Front frame of an MPO plug; 100,000 a year, -40 to 85 °C. Distances run back from its tip, in mm.

Port opening 8.7 x 5.1; key 2.5 wide, 5.64 over nose and key; latches under 3 high hook at 8 over a 9.54 width, into an 8.44 neck reaching 10.2.

From the rear enter a ferrule (body 6.4 x 2.5, passing the tip; 7 x 3 shoulder seated at 5), a 7 x 3 spacer (7 to 9.6), a 4.3 coil (9.6 to 17.8) and a holder: 7.32 x 3.32 at 17.8, growing 0.5° a side to its flange at 22.9. Its hooks, 8.1 across, 2.2 high, 1 long, pull back at 10.8 with 63 N.

A sleeve, bore 9.74 x 5.9, must stop at 11 under 50 N; ahead, it has grooves 1.6 wide, 1.7 off axis, 6.6 overall. Its 1.1 lugs and springs run 4.87 off axis, from 10.2 rearward.

The frame must guide, latch and hold, so it is moulded in stiff PBT-GF30. The nose is 8.44 x 4.94 mm, which leaves 0.13 and 0.08 mm a side in the port.

The room inside narrows forward at 0.5°, so its core can be drawn and the holder fits along its whole length. It ends in a 0.25 mm bevel that seats and centres the ferrule's shoulder; a second core forms the mouth from the front.

Latches climb a 1.2 mm ramp. The catch behind the ridge slopes too, 0.4 mm long, so they can ride out again.

Windows of 2 x 2.4 mm take the hooks. Four stops, 1.3 mm wide, overlap the sleeve by 0.25 mm: 50 / (4 x 1.3 x 0.25) = 38 MPa.

The beds for the sleeve springs leave 0.47 mm of wall at the rear, so the room's width and height are held within ±0.05 mm and the holder never wedges it. Side slides form beds, neck and windows.

CAD program (CadQuery, mm):

```python
"""Housing. x runs forward from its rear end, so the tip, from which the brief measures back, is at x = 22.7."""

import math

import cadquery as cq

LENGTH = 60
DRAFT = 0.5
PLAY = 0.1  # a side, between mouldings
MT_L = 8
SHOULDER_L = 2
SHOULDER_H = 3
RIB_W = 7
SPACER_L = 2.6
NOSE_W, NOSE_H = 8.44, 4.94
NOSE_CHAMFER, TIP_CHAMFER, BODY_W = 0.6, 0.15, 9.54
KEY_W, KEY_H, KEY_L, KEY_LEAD = 2.5, 0.7, 7, 0.4  # on the underside
CATCH_BACK, FERRULE_OUT = 8, 1
RIDGE_L, RIDGE_RAMP, CATCH_RAMP, LATCH_H = 0.8, 1.2, 0.4, 3  # catch ridges as wide as the body, over a neck as wide as the nose
HOUSING_L, BODY_L, BODY_H, BODY_R = 22.7, 14.1, 5.7, 0.8
ROOM_W, ROOM_H, STEP_BEVEL = RIB_W + 2 * PLAY, SHOULDER_H + 2 * PLAY, 0.25
SNAP_X, SNAP_L, SNAP_H = 11.9, 2, 2.4  # windows for the holder's hooks
STOP_YS, STOP_L, STOP_W, STOP_H = (-1.7, 1.7), 1, 1.3, 0.35  # the sleeve's forward stops
STROKE = 2.6
LUG_X, LUG_L = 9.3, 0.8  # seats of the sleeve springs
FLANGE_L = 1.5
CASE_L = 34.6
SPRING_D = 4.3
RETURN_D = 1.1
FERRULE_X = LENGTH - MT_L
HOUSING_X = LENGTH - FERRULE_OUT - HOUSING_L
SLEEVE_X = CASE_L + FLANGE_L + STROKE
SPACER_X = FERRULE_X - SPACER_L
RETURN_Y = (NOSE_W + RETURN_D) / 2 + PLAY
STOP_X = SLEEVE_X + LUG_X - HOUSING_X
NECK_X = STOP_X + LUG_L
STEP_X = FERRULE_X + SHOULDER_L - PLAY - HOUSING_X
FROM_REAR = (False, True, True)


def across(x):
    """The sketch plane across the plug at x."""
    return cq.Workplane("YZ", origin=(x, 0, 0))


def flare(length):
    """What the draft adds to a width over a length."""
    return 2 * length * math.tan(math.radians(DRAFT))


def housing_room():
    """The room for ferrule, spacer and spring. Its bevelled end leads the ferrule in, and is the seat of its shoulder."""
    spring_end = SPACER_X + PLAY - HOUSING_X
    spring_r = SPRING_D / 2 + PLAY
    room = across(0).rect(ROOM_W + flare(STEP_X), ROOM_H + flare(STEP_X)).extrude(STEP_X, taper=DRAFT)
    bevel = (
        across(STEP_X)
        .rect(ROOM_W, ROOM_H)
        .workplane(offset=STEP_BEVEL)
        .rect(ROOM_W - 2 * STEP_BEVEL, ROOM_H - 2 * STEP_BEVEL)
        .loft(ruled=True)
    )
    spring = cq.Solid.makeCone(
        spring_r + flare(spring_end) / 2, spring_r, spring_end, cq.Vector(0, 0, 0), cq.Vector(1, 0, 0)
    )
    return room.union(bevel).union(cq.Workplane(obj=spring))


def nose_section(x, width):
    """The chamfered outline of the nose at x."""
    section = cq.Sketch().rect(width, NOSE_H).vertices().chamfer(NOSE_CHAMFER).reset()
    return section.moved(cq.Location(cq.Vector(0, 0, x)))


room, catch, floor = housing_room(), HOUSING_L - CATCH_BACK + CATCH_RAMP / 2, NOSE_W / 2
key_tip, under, mouth = HOUSING_L - TIP_CHAMFER, -NOSE_H / 2, STEP_X + STEP_BEVEL
ridge = catch + RIDGE_L

# ridge, ramp and nose
nose = (
    across(0)
    .placeSketch(
        nose_section(BODY_L, BODY_W),
        nose_section(ridge, BODY_W),
        nose_section(ridge + RIDGE_RAMP, NOSE_W),
        nose_section(HOUSING_L, NOSE_W),
    )
    .loft(ruled=True)
    .faces(">X")
    .edges()
    .chamfer(TIP_CHAMFER)
)

body = cq.Workplane("XY").box(BODY_L, BODY_W, BODY_H, centered=FROM_REAR).edges("|X").fillet(BODY_R)

key = (
    cq.Workplane("XZ")
    .polyline([
        (HOUSING_L - KEY_L, under - KEY_H),
        (key_tip - KEY_LEAD, under - KEY_H),
        (key_tip, under - KEY_H + KEY_LEAD),
        (key_tip, under),
        (HOUSING_L - KEY_L, under),
    ])
    .close()
    .extrude(KEY_W / 2, both=True)
)

stops = (
    cq.Workplane("XY")
    .pushPoints([(STOP_X, y) for y in STOP_YS])
    .box(STOP_L, STOP_W, BODY_H + 2 * STOP_H, centered=FROM_REAR)
)

# neck, into which the port's latches drop
neck = (
    cq.Workplane("XY")
    .polyline([(NECK_X, floor), (catch - CATCH_RAMP, floor), (catch, BODY_W / 2), (NECK_X, BODY_W / 2)])
    .close()
    .extrude(LATCH_H / 2, both=True)
)

# beds of the sleeve's lugs and springs, open to the rear
beds = across(0).rarray(2 * RETURN_Y, 1, 2, 1).circle(RETURN_D / 2 + PLAY).extrude(NECK_X)

snaps = cq.Workplane("XY", origin=(SNAP_X, 0, 0)).box(SNAP_L, BODY_W, SNAP_H, centered=FROM_REAR)

# mouth, in which the ferrule floats
mouth_l = HOUSING_L - mouth
mouth_w, mouth_h = ROOM_W - 2 * STEP_BEVEL, ROOM_H - 2 * STEP_BEVEL
ferrule_mouth = (
    across(mouth)
    .rect(mouth_w, mouth_h)
    .workplane(offset=mouth_l)
    .rect(mouth_w + flare(mouth_l), mouth_h + flare(mouth_l))
    .loft(ruled=True)
)

result = (
    nose.union(body)
    .union(key)
    .union(stops)
    .cut(neck)
    .cut(neck.mirror("XZ"))
    .cut(beds)
    .cut(snaps)
    .cut(room)
    .cut(ferrule_mouth)
)
```
